A safety scanner at each end of a pallet shuttle needs a housing that guards it from knocks and leaves its view free; with two per machine that makes 300 a year. Measured from the end panel's face (outward), the bumper's top (up) and the scanner's middle line, the scanner is 60 mm wide and reaches 40 out, and its window lies between 42 and 68 high and must see 160° ahead. The housing stands on the bumper, which reaches 60 out, ends flush with the cover at 97 high, and leaves room for the cover's lip, 2.9 out and 9 deep from the top. M4 screws come through the panel from inside at ±47, at heights of 12 and 79.

A curved shell with bosses and a wide slot would need a mould with slides, too much for 300 a year. Printed from PA12 powder it needs no tool, and the open back lets loose powder out. It is painted afterwards.

The shell is a half cylinder of 56 radius with a 3 mm wall. It clears the scanner's rounded corners by more than 5 and stays 4 behind the bumper's nose, so the bumper takes a knock first.

The slot is open, from 42 to 69 high and over 160°: a pane would add a second surface in the beam, and the scanner's own window can be wiped through it. A slot 25 high would end 1 below the window's top and hide that strip. At 27 it ends 1 above the window, still 5 under the upper bosses. Only a narrow post remains on each side of the slot, so the upper part has its own pair of screws. Four bosses hold brass M4 inserts, and a step 3.7 deep at the top takes the cover's lip.

CAD program (CadQuery, mm):

```python
"""Scanner hood. Stands on the bumper's top, z = 0, with its back on the panel's face, y = 0; -y points outward. COVER_TOP, BUMPER_TOP, WINDOW_Z and HOOD_SCREW_Z are heights above the rail. The scanner looks out through an open slot, and its own window is wiped through it."""

import cadquery as cq

T_COVER = 1.9
FACE_Y = 390
COVER_TOP = 171
COVER_LIP = 9
COVER_L = 2 * (FACE_Y + 1 + T_COVER)
BUMPER_TOP = 74
HOOD_R = 56
HOOD_WALL = 3
WINDOW_Z = 116
WINDOW_H = 27  # ends 1 above the scanner's own window
WINDOW_ARC = 160
HOOD_SCREW_X = 47
HOOD_SCREW_Z = (86, 153)
INSERT_BOSS = 10
SIDES = (-1, 1)


def half_round(radius, height):
    return (
        cq.Workplane("XY")
        .moveTo(-radius, 0)
        .threePointArc((0, -radius), (radius, 0))
        .close()
        .extrude(height)
    )


top, low, inside = COVER_TOP - BUMPER_TOP, WINDOW_Z - BUMPER_TOP, HOOD_R - HOOD_WALL

slot = (
    cq.Workplane("XZ")
    .moveTo((inside + HOOD_R) / 2, low + WINDOW_H / 2)
    .rect(HOOD_WALL + 2, WINDOW_H)
    .revolve(WINDOW_ARC, (0, 0, 0), (0, 1, 0))
    .rotate((0, 0, 0), (0, 0, 1), -90 - WINDOW_ARC / 2)
)

# Insert bosses, from the hole's inner side out into the wall
boss_in, boss_out = HOOD_SCREW_X - INSERT_BOSS / 2, HOOD_R - 2
heights = [z - BUMPER_TOP for z in HOOD_SCREW_Z]
bosses = (
    cq.Workplane("XZ")
    .pushPoints([(s * (boss_in + boss_out) / 2, z) for s in SIDES for z in heights])
    .rect(boss_out - boss_in, INSERT_BOSS)
    .extrude(INSERT_BOSS)
)
insert_holes = (
    cq.Workplane("XZ")
    .pushPoints([(s * HOOD_SCREW_X, z) for s in SIDES for z in heights])
    .circle(5 / 2)
    .extrude(8)
)

# Room for the cover's lip at the top of the back
lip_depth = COVER_L / 2 + 0.8 - FACE_Y
lip_room = (
    cq.Workplane("XY")
    .box(2 * HOOD_R, lip_depth, COVER_LIP + 0.5, centered=(True, False, False))
    .translate((0, -lip_depth, top - COVER_LIP - 0.5))
)

result = (
    half_round(HOOD_R, top)
    .faces(">Z")
    .edges("%CIRCLE")
    .fillet(2)
    .cut(half_round(inside, top - HOOD_WALL))
    .cut(slot)
    .union(bosses)
    .cut(insert_holes)
    .cut(lip_room)
)
```
